Ground-glass flasks stick on their cone, and this ring, turned by hand, has to push them off with about 40 N. It runs on an external 38 × 2 mm thread, which starts at a shoulder and is 12 mm long; the flask's rim, 29.2 to 38 mm across, lies 24 mm in front of that shoulder. The glass tube through the middle is 25 mm across, but widens to 29.2 mm just behind the rim, and a retaining clip occupies the tube from 17.5 mm in front of the shoulder until it is taken off for ejecting. Solvent drips and ethanol wipes reach the ring, and 2,000 are made a year.

A nut with an end wall turns hand torque into a straight push on the rim. I mould it in PP-GF30, which stands up to the solvents, on an unscrewing core that forms the 38 × 2 thread.

It is 17 mm long, so with the nut screwed home the clip still has 0.5 mm. The end wall is 2.5 mm thick with a 30 mm hole: large enough to pass the 29.2 mm glass, small enough to bear on the rim out to its 38 mm edge. The nut meets the rim after 7 mm, or three and a half turns, with about 5 mm of thread still engaged.

With a friction of 0.2 at thread and rim, 40 N takes 40 × (19 × 0.217 + 17 × 0.2) = 300 N·mm, easy for fingers. Forty ribs, 45 mm across, give the grip. The wall outside the thread is 2.7 mm, close to the end wall, so the part cools evenly.

The model, in build123d:

```python
"""Ejector, screwed home: the thread's shoulder is at z = 53, and z runs toward the flask."""

from math import acos, sin, tan
from build123d import *

EJECT_THREAD = 38
EJECTOR_D = 45
EJECTOR = [(EJECT_THREAD / 2, 53), (21.7, 53), (21.5, 70, 1), (15, 70), (15, 67.5), (EJECT_THREAD / 2, 67.5)]
FACING = Rot(90, 0, 0)


def spans(points):
    """A profile as lines (a, b) and arcs (a, middle, b), with its corners rounded."""
    out, last = [], None
    for k, p in enumerate(points):
        here = Vector(*p[:2])
        if len(p) == 3:
            a, b = ((Vector(*points[i % len(points)][:2]) - here).normalized() for i in (k - 1, k + 1))
            half = acos(a.dot(b)) / 2
            start, end = here + a * (p[2] / tan(half)), here + b * (p[2] / tan(half))
            out += [(last, start)] * (last is not None) + [(start, here + (a + b).normalized() * (p[2] / sin(half) - p[2]), end)]
            last = end
        else:
            out += [(last, Vector(*p[2:]), here) if len(p) == 4 else (last, here)] * (last is not None)
            last = here
    return [s for s in out if (s[0] - s[-1]).length > 1e-6]


def outline(points):
    runs = spans(points)
    runs += [(runs[-1][-1], runs[0][0])] * ((runs[-1][-1] - runs[0][0]).length > 1e-6)
    face = Face(Wire([Edge.make_line(*s) if len(s) == 2 else Edge.make_three_point_arc(*s) for s in runs]))
    return face if face.normal_at().Z > 0 else -face


def box(w, h, r=0, x=0, y=0):
    return [(x + i * w / 2, y + j * h / 2, *[r] * (r > 0)) for i, j in ((1, -1), (1, 1), (-1, 1), (-1, -1))]


def turn(profile, mode=Mode.ADD, at=Location()):
    """Revolves a closed profile about z."""
    return add(at * Solid.revolve(FACING * outline(profile), 360, Axis.Z), mode=mode)


def pad(points, z0, z1, draft=0, mode=Mode.ADD, at=Location()):
    """Extrudes an outline from z0 to z1; it narrows on its way by the draft."""
    face = Pos(0, 0, z0) * outline(points)
    solid = Solid.extrude_taper(face if z1 > z0 else -face, (0, 0, z1 - z0), draft) if draft else Solid.extrude(face, (0, 0, z1 - z0))
    return add(at * solid, mode=mode)


def ribs(count, r, width, z0, z1):
    """Grip ribs that stand out to r at z0, with draft toward z1."""
    with PolarLocations(r - 1.2, count):
        pad(box(2.4, width), z0, z1, 0.6)


with BuildPart() as nut:
    turn(EJECTOR)
    ribs(40, EJECTOR_D / 2, 1.9, 53, 68.5)

result = nut.part
```
